Inside a small actuator, this nut turns a lead screw's rotation into a rod's 30 mm stroke. 5,000 a year.

- Lead screw: stainless, trapezoidal thread 4 mm with 1 mm lead, 3.94 mm over the crests and 2.92 mm at the root.
- With the rod retracted, the first 1 mm of the nut from its rear face hangs past the screw's full thread.
- Rod: 5.5 mm tube. Its end has a 4.97 mm pilot, 0.9 mm long, then an M5.5 x 0.5 thread. It must stand in line with the screw.
- A plastic guide is to be moulded round the nut near its rear. It must neither slip nor turn at 0.09 N m.
- The passage is 7.6 mm wide. Up to 7.6 mm of length is free, with 0.5 mm kept before the hard stop at each end of the stroke.
- Load 128 N both ways, 10.5 mm/s, greased. Axial thread play no more than 0.02 mm.

Sliding on stainless steel under load calls for bronze. I turn the nut in a single chucking, so that thread and rod socket share one axis.

The trapezoidal thread is 4.2 mm long. One turn bears on about 5.1 mm². With the rod retracted 3.2 turns carry the load, and 128 N gives 8 MPa, acceptable with grease. The groove widths leave 0.016 mm of axial play.

The socket is 3.4 mm deep. A 5.0 mm pilot bore at its bottom centres the rod within 0.03 mm, and the M5.5 x 0.5 thread ahead of it takes the pull.

The outside is 7 mm, which passes the 7.6 mm way. A groove 5.6 mm across and 3 mm long holds the guide endwise, and knurling in it stops the guide turning. In a smooth groove only the plastic's shrinkage would resist the 0.09 N m, which is 32 N at the groove, and the guide could turn. The knurl is straight, with 35 notches at 0.5 mm pitch, 0.1 mm deep and 2.5 mm long, which leaves the knurling wheel room at both ends. The notches bear on 8.7 mm² in all, so the plastic sees less than 4 MPa. I roll the knurl before I bore the nut, while there is solid metal under it. The groove lies behind the socket, so 0.65 mm of wall remains under the knurl and 0.75 mm round the rod's thread. The total length is 7.6 mm.

CAD program (CadQuery, mm):

```python
"""Drive nut. Its rear face lies on z = 0; the rod's thread is drawn plain."""

import math
import cadquery as cq

PLATE_X = 14.6
MOUNT_FLOOR_X = -1
MOUNT_THREAD_L = 3.4
END_PLAY = 0.1
LEAD = 1
CORE_D = 2.9
THREAD_ANGLE = 30
THREAD_ROOT_W = 0.35
RELIEF_W = 1.6
SCREW_X = MOUNT_FLOOR_X + MOUNT_THREAD_L + 2 * END_PLAY
EXTENDED = 14.3
OVERRUN = 0.5  # from each end of the stroke to its hard stop
ROD_D = 5.5
FINE_PITCH = 0.5
ROD_PILOT_L = 0.9
ROD_THREAD_L = 3.4
NUT_D, NUT_THREAD_L, NUT_BORE, NUT_ROOT_D = 7, 4.2, 3, 4.1
NUT_L = NUT_THREAD_L + ROD_THREAD_L
WAIST_D, WAIST_Z, WAIST_L = 5.6, 0.6, 3  # knurled groove of the nut, which its guide is moulded into
KNURL_NOTCHES, KNURL_DEPTH, KNURL_L = 35, 0.1, 2.5  # straight, 0.5 pitch; rolled before the nut is bored
NUT_X = PLATE_X + OVERRUN + EXTENDED


def turned(points):
    """Half section (radius, z) of a round piece."""
    return cq.Workplane("XZ").polyline(points).close()


RELIEF_Z = PLATE_X - END_PLAY - SCREW_X
THREAD_Z = RELIEF_Z + RELIEF_W / 2  # where the lead screw's thread begins, from the screw's rear end
NUT_THREAD_Z = (SCREW_X + THREAD_Z + LEAD / 2 - NUT_X) % LEAD - 2 * LEAD


def thread_turn(root, mouth, z):
    """One turn of the trapezoidal groove, between the radii of its root and its mouth."""
    narrow = THREAD_ROOT_W / 2
    wide = narrow + abs(mouth - root) * math.tan(math.radians(THREAD_ANGLE / 2))
    path = cq.Wire.makeHelix(LEAD, LEAD, mouth, center=cq.Vector(0, 0, z))
    return turned([(root, z - narrow), (mouth, z - wide), (mouth, z + wide), (root, z + narrow)]).sweep(path, isFrenet=True)


def nut_body():
    radius, waist, end = NUT_D / 2, WAIST_D / 2, WAIST_Z + WAIST_L
    body = turned(
        [(0, 0), (radius, 0), (radius, WAIST_Z), (waist, WAIST_Z), (waist, end), (radius, end), (radius, NUT_L), (0, NUT_L)]
    ).revolve(360, (0, 0, 0), (0, 1, 0))
    knurl = (  # keeps the guide from turning
        cq.Workplane("XY", origin=(0, 0, WAIST_Z + (WAIST_L - KNURL_L) / 2))
        .polarArray(waist, 0, 360, KNURL_NOTCHES)
        .polygon(4, 2 * KNURL_DEPTH)
        .extrude(KNURL_L)
    )
    return body.cut(knurl)


groove = thread_turn(NUT_ROOT_D / 2, CORE_D / 2, NUT_THREAD_Z)
nut = nut_body().faces(">Z").workplane(origin=(0, 0, NUT_L)).hole(NUT_BORE)
for turn in range(round(NUT_THREAD_L / LEAD) + 3):
    nut = nut.cut(groove.translate((0, 0, turn * LEAD)))

rod_end = cq.Workplane("XY", origin=(0, 0, NUT_L))
nut = nut.cut(rod_end.circle((ROD_D - FINE_PITCH) / 2).extrude(-ROD_THREAD_L))
nut = nut.cut(rod_end.circle(ROD_D / 2).extrude(ROD_PILOT_L - END_PLAY - ROD_THREAD_L))

result = nut
```
